We need 200,000 of these a year: the piece that carries one end of a toy car's axle, four to a car. Take the datum on the deck's top face, midway between two deck holes at y ±2.5; x points outward, z up.

The deck is 3 mm thick plastic. Its edge is at x 2.5, with the top corner rounded to 0.5. The holes take 2.3 mm tapping screws with 3.7 mm heads. The axle is a 2 mm plated steel rod along x, at y 0, z -5.5. It turns at up to 1,150 rpm, dry and indoors, and has to sit within about 0.15 mm of its place because a gear runs on it. A 5 mm collar on the axle has its face at x 3.65; leave about 0.3 mm of play before it.

A knock pushes the collar inward with 15 N. A hand on the car lifts the axle with 17 N.

The axle lies below and just outside the deck, so an angle does the job: a foot on top and a leg down past the edge. I stamp it from 0.8 mm DC01 strip and nickel plate it. The leg's outer face then comes to x 3.35, which leaves the 0.3 mm of play.

The leg is 5 mm wide and hangs 0.05 mm from the deck's edge. A knock bends it at the axle by only 15 × 5.5³ / (3 × 210,000 × 0.213) = 0.02 mm, so it doesn't reach the edge and sees 15 × 5.5 / 0.533 = 155 MPa. The softest DC01 yields at 140 MPa, so its skin may just give, but the whole section gives only at 1.5 × 140 = 210 MPa. The leg holds, and the edge stops it in a harder knock.

The foot has two round lobes about the screws and a straight heel. Under the 17 N lift it carries 17 × 2.95 / 0.555 = 90 MPa across the holes.

Screw holes of 2.4 mm hold the position to 0.05 mm, and the axle runs in a 2.15 mm hole. All three are punched at one station, so their spacing in the flat doesn't drift. The inside bend radius is 0.4 mm.

The model, in build123d:

```python
"""Axle bracket."""

from build123d import *

SIDES = (-1, 1)
PLATE_W = 75.0
GRID = 5.0
AXLE_D = 2.0
AXLE_DROP = 5.5  # from the plate's top face
BRACKET_X = 35.0
BRACKET_T = 0.8
BRACKET_LOBE_R = 2.5  # the lobes end in a flat where the bend starts
BRACKET_HEEL, BRACKET_HEEL_L = 2.3, 8.8  # the straight inner edge
BRACKET_NECK = 5.0  # also the width of the leg, whose end is round about the axle
BRACKET_BEND_R = 0.4
BRACKET_CORNER = 0.4
BRACKET_GAP = 0.05  # between the leg and the plate's edge, which stops the leg if a hard knock bends it so far
BRACKET_BORE = AXLE_D + 0.15
SCREW_HOLE = 2.4  # close on the screws, so that the plate's holes place the bracket within 0.05, and with it the gear on the axle
BRACKET_LEG = PLATE_W / 2 + BRACKET_GAP - BRACKET_X  # from the screws to the leg's inner face
BRACKET_REACH = BRACKET_LEG - BRACKET_BEND_R  # and to the start of the bend


def corners_at(sketch, *points):
    """The corners of a sketch that lie nearest to the given points."""
    return [sketch.vertices().sort_by_distance(p)[0] for p in points]


def bracket_foot():
    """The outline from above: the foot, whose lobes end where the bend starts, and the neck."""
    with BuildSketch() as foot:
        with GridLocations(0, GRID, 1, 2):
            Circle(BRACKET_LOBE_R)
        with Locations((-BRACKET_HEEL, 0)):
            Rectangle(BRACKET_HEEL, BRACKET_HEEL_L, align=(Align.MIN, Align.CENTER))
            Rectangle(BRACKET_HEEL + BRACKET_REACH, 3 * GRID, align=(Align.MIN, Align.CENTER), mode=Mode.INTERSECT)
        Rectangle(BRACKET_LEG + 2 * BRACKET_T, BRACKET_NECK, align=(Align.MIN, Align.CENTER))
        fillet(corners_at(foot, *[(BRACKET_REACH, s * BRACKET_NECK / 2) for s in SIDES]), BRACKET_CORNER)
    return foot.sketch


def bracket_leg():
    """The leg's outline: x runs down from the end of the bend."""
    eye = AXLE_DROP - BRACKET_BEND_R
    with BuildSketch() as leg:
        Rectangle(eye, BRACKET_NECK, align=(Align.MIN, Align.CENTER))
        with Locations((eye, 0)):
            Circle(BRACKET_NECK / 2)
    return leg.sketch


foot, leg = bracket_foot(), bracket_leg()
hanging = Plane((BRACKET_LEG, 0, -BRACKET_BEND_R), x_dir=(0, 0, -1), z_dir=(1, 0, 0))
with BuildPart() as bracket:
    with Locations((BRACKET_REACH, 0)):
        Box(2 * GRID, 3 * GRID, BRACKET_T, align=(Align.MAX, Align.CENTER, Align.MIN))
    with BuildSketch(Plane.YZ.offset(BRACKET_REACH)):
        Rectangle(3 * GRID, BRACKET_T, align=(Align.CENTER, Align.MIN))
    revolve(axis=Axis((BRACKET_REACH, 0, -BRACKET_BEND_R), (0, 1, 0)), revolution_arc=90)
    with BuildSketch(Plane.XY.offset(-AXLE_DROP)):
        add(foot)
        with GridLocations(0, GRID, 1, 2):
            Circle(SCREW_HOLE / 2, mode=Mode.SUBTRACT)
    extrude(amount=2 * AXLE_DROP, mode=Mode.INTERSECT)
    with BuildSketch(hanging):
        add(leg)
        with Locations((AXLE_DROP - BRACKET_BEND_R, 0)):
            Circle(BRACKET_BORE / 2, mode=Mode.SUBTRACT)
    extrude(amount=BRACKET_T)

result = bracket.part
```
